A small indicator board has to sit beside the thumb's root on a therapy glove, turned so that the wearer can read it. Design what carries it.

It starts from the end of a fabric strap on the cuff. The strap reaches under only 16 mm of the board's length, at the end with the first sewing holes. It is flat for 4 mm there, then curves away round the hand at 29 mm radius. Past the strap's end the cuff lies 1.2 mm lower, and soon curves away too. Take the surface of the strap's flat as datum. The board must face outward and lean back over it at 38°, with the board's near edge about 14 mm out from where your piece starts.

The board is 14 × 44 mm and 1.2 mm thick. It has sewing holes near its corners, the last of them 37 mm from one end. The 5 mm at the other end carry a connector and need no support. A driver chip about 10 mm square stands on the board's back. Its centre is 8.3 mm from the near edge and 21 mm from the end with the first holes.

The load is a few grams and the tug of six thin wires. It lies against a moving hand, so nothing hard may press on the skin. 100 a year.

The carrier has to hold an angle but stay soft against the hand. A rigid bracket would hold the angle better and would press on the thumb. I use padded spacer fabric 2 mm thick, cut flat and folded once, which can be sewn to strap and board alike.

The first 12 mm are the seam. Only 16 of its 39 mm lie over the strap, which would fall away under a straight seam by up to 2.6 mm. So only those 16 mm are sewn, bent to the strap, and the other 23 mm lie loose over the cuff. A fold of 3 mm mid-line radius then turns the cloth through 142°, and a 17 mm leg carries the 14 mm board on its outer side, with 3 mm to spare. At the bent corner the fold starts wider, and straightens the cloth again for the board. That takes up to 3.4 mm more cloth, so the blank is cut so much longer there. The tab is 39 mm wide. It supports the board under all its sewing holes and leaves the connector's end free.

By itself the cloth springs open, and the board loses its 38°. So a stay of woven tape 6 mm wide is sewn inside the fold over the seamed 16 mm, with 14 mm free between the edge of the seam and the edge of the leg. The cloth's own spring keeps the stay taut. It stands close beside the chip's window, where the seam has hardly begun to fall. A 10 mm tape would reach 0.8 mm of fall, and hold by one edge only. The stay's lower end is caught in the seam, and its upper end is tacked to the leg by hand before the board goes on.

The chip would hold the board off the cloth, so an 11 mm square window lets it through with about 0.5 mm all round. It then stands inside the fold, away from the skin.

CAD program (CadQuery, mm):

```python
"""Board tab. It starts at x = 0, and z = 0 is the middle of the cloth. It is drawn upside down: the strap's flat is z = 1, and outward is -z."""

import math
import cadquery as cq

BOARD_WIDE = 14
BOARD_LONG = 44
CHIP_AT, CHIP_WINDOW = (-1.3, -1), 11  # the driver lies on the back, in a window of the tab
TAB_T, TAB_LEG, TAB_LONG = 2, 17, 39
FOLD_START, FOLD_R, FOLD_ANGLE = 12, 3, 142  # the fold behind the board
FOLD_LENGTH = FOLD_R * math.radians(FOLD_ANGLE)
FOLD_END = FOLD_START + FOLD_LENGTH
TAB_END = FOLD_END + TAB_LEG
SEAM_FLAT, SEAM_R = 7.5, 29  # across the tab, the strap is flat up to here, then curves away, and the seam with it
STAY_EDGES, STAY_T, STAY_SEWN, STAY_FREE = (4.5, 10.5), 0.5, 5, 14  # woven tape, which keeps the fold from opening


def station(s):
    """The frame at s on the tab's path."""
    turn = FOLD_ANGLE * min(max(s - FOLD_START, 0), FOLD_LENGTH) / FOLD_LENGTH
    bend = cq.Location((min(s, FOLD_START), 0, -FOLD_R), (0, 1, 0), turn)
    return bend * cq.Location((max(s - FOLD_END, 0), 0, FOLD_R))


def laid(s, length, edges, thickness, lift=0):
    """A flat piece laid along the path from s: its middle lies lift above the path."""
    left, right = edges
    return (
        cq.Workplane(cq.Plane(station(s)))
        .transformed(offset=(0, left, lift))
        .box(length, right - left, thickness, centered=(False, False, True))
    )


def tab_across(s):
    """The tab's section at s. Along the seam it follows the strap, and through the fold it straightens for the board."""
    at, bent = station(s), min((FOLD_END - s) / FOLD_LENGTH, 1)
    places = [-TAB_LONG / 2, *(SEAM_FLAT + (TAB_LONG / 2 - SEAM_FLAT) * k / 6 for k in range(7))]
    points = []
    for z, row in ((TAB_T / 2, places), (-TAB_T / 2, places[::-1])):
        radius = SEAM_R + TAB_T / 2 - z
        for y in row:
            rise = radius - math.sqrt(radius ** 2 - max(y - SEAM_FLAT, 0) ** 2)
            points.append((at * cq.Location((0, y, z + bent * rise))).toTuple()[0])
    return cq.Wire.makePolygon(points, close=True)


sections = [tab_across(s) for s in (0, *(FOLD_START + FOLD_LENGTH * k / 12 for k in range(13)))]
tab = cq.Workplane(obj=cq.Solid.makeLoft(sections, True))
tab = tab.union(laid(FOLD_END, TAB_LEG, (-TAB_LONG / 2, TAB_LONG / 2), TAB_T))

# the stitches sink the stay's ends half into the cloth
for s in (0, TAB_END - STAY_SEWN):
    tab = tab.union(laid(s, STAY_SEWN, STAY_EDGES, STAY_T, -TAB_T / 2))

stay_span = (
    cq.Workplane("XY", origin=(0, 0, -TAB_T / 2))
    .center(0, sum(STAY_EDGES) / 2)
    .rect(STAY_T, STAY_EDGES[1] - STAY_EDGES[0])
    .extrude(-STAY_FREE)
)
tab = tab.union(stay_span)

chip_window = (
    cq.Workplane(cq.Plane(station(FOLD_END)))
    .center(BOARD_WIDE / 2 - CHIP_AT[0], (TAB_LONG - BOARD_LONG) / 2 - CHIP_AT[1])
    .box(CHIP_WINDOW, CHIP_WINDOW, TAB_T)
)
result = tab.cut(chip_window)
```
